Carts are pushed by a bent tube handle whose two legs are screwed to the cart. Each leg's open end needs a part inside it.

1. The tube is stainless steel 304, 22 mm outside with an 18 mm bore, cut square. The cut end is the datum.
2. Two M5 screws cross the leg through its axis, 14 and 42 mm from the end, both in the same direction. Each clamps with about 4 kN and must not flatten the tube.
3. The end must be closed, with no sharp edge for hands or wiping cloths.
4. It goes in by hand from the open end, before the screws.
5. Disinfectant is used on it daily.
6. Needed: 200 a year, four to a system.

Two screws pulling 4 kN each across a 2 mm wall would push the tube oval, so the leg has to be solid where they pass. I turn a plug from stainless steel 304 bar, 17.7 mm across. That leaves 0.15 mm all round in the 18 mm bore, enough to slide in by hand, and the wall soon bears on it when the screws are tightened.

It reaches 52 mm in, 10 mm past the farther screw, so both clamp through full metal. Its inner end is chamfered by 1 mm to find the bore. Two 5.5 mm cross holes, drilled in a jig, line up with those in the tube.

A 3 mm head as wide as the tube closes the end and stops the plug at the right depth. Its rim is rounded by 2 mm for hands and cloths. The crossing screws also keep it in, so it needs no glue.

The daily disinfectant decides the metal. Chlorine and alkaline cleaners attack bare aluminium, and where they creep in under the head, the stainless tube speeds this up. A plug of the tube's own steel stands the wiping as the tube does, and the two don't drive each other's corrosion. It weighs about 104 g, against 35 in 6061-T6: under 0.3 kg more for the four of a system.

The model, in build123d:

```python
"""Handle plug, stainless steel 304. Fills the tube's end, so that the screws clamp through solid metal."""

import math
from build123d import *

CLEAR = {2: 2.4, 2.5: 2.9, 3: 3.4, 4: 4.5, 5: 5.5, 6: 6.6, 8: 9, 10: 11, 12: 13.5}
HANDLE_D = 22
HANDLE_WALL = 2
HANDLE_HOLES = (14, 42)
DOWN = (Align.CENTER, Align.CENTER, Align.MAX)
CUT = Mode.SUBTRACT
X = Vector(1, 0, 0)


def sin(angle):
    return math.sin(math.radians(angle))


def tan(angle):
    return math.tan(math.radians(angle))


def facing(point, outward):
    """A place on a face: holes and screws go in against its z."""
    return Plane(point, z_dir=outward).location


def outline(*corners):
    """A face through corners (x, y); a third number rounds that corner, or chamfers it if it is negative."""
    points, edges, marks = [Vector(c[0], c[1]) for c in corners], [], []
    for k, (p, corner) in enumerate(zip(points, corners)):
        a, b = (points[k - 1] - p).normalized(), (points[(k + 1) % len(points)] - p).normalized()
        size, half = corner[2] if len(corner) > 2 else 0, a.get_angle(b) / 2
        back = size / tan(half) if size > 0 else -size
        marks.append((p + a * back, p + b * back))
        if size > 0:
            edges.append(Edge.make_three_point_arc(marks[-1][0], p + (a + b).normalized() * (size / sin(half) - size), marks[-1][1]))
        elif size:
            edges.append(Edge.make_line(*marks[-1]))
    edges += [Edge.make_line(a[1], b[0]) for a, b in zip(marks, marks[1:] + marks[:1]) if (a[1] - b[0]).length > 1e-6]
    face = Face(Wire.combine(edges)[0])
    return face if face.normal_at().Z > 0 else -face


def turned(*corners, at=Location(), mode=Mode.ADD):
    """Revolves a half section (radius, height) about the z of a place."""
    revolve(at * (Plane.XZ * outline(*corners)), Axis(at.position, Plane(at).z_dir), mode=mode)


def drilled(spots, d, depth):
    with Locations(*spots):
        Cylinder(d / 2, depth, align=DOWN, mode=CUT)


bore, top = HANDLE_D / 2 - HANDLE_WALL - 0.15, HANDLE_HOLES[1] + 10
with BuildPart() as plug:
    turned((0, -3), (HANDLE_D / 2, -3, 2), (HANDLE_D / 2, 0), (bore, 0), (bore, top, -1), (0, top))
    drilled([facing((-HANDLE_D, 0, z), -X) for z in HANDLE_HOLES], CLEAR[5], 2 * HANDLE_D)

result = plug.part
```
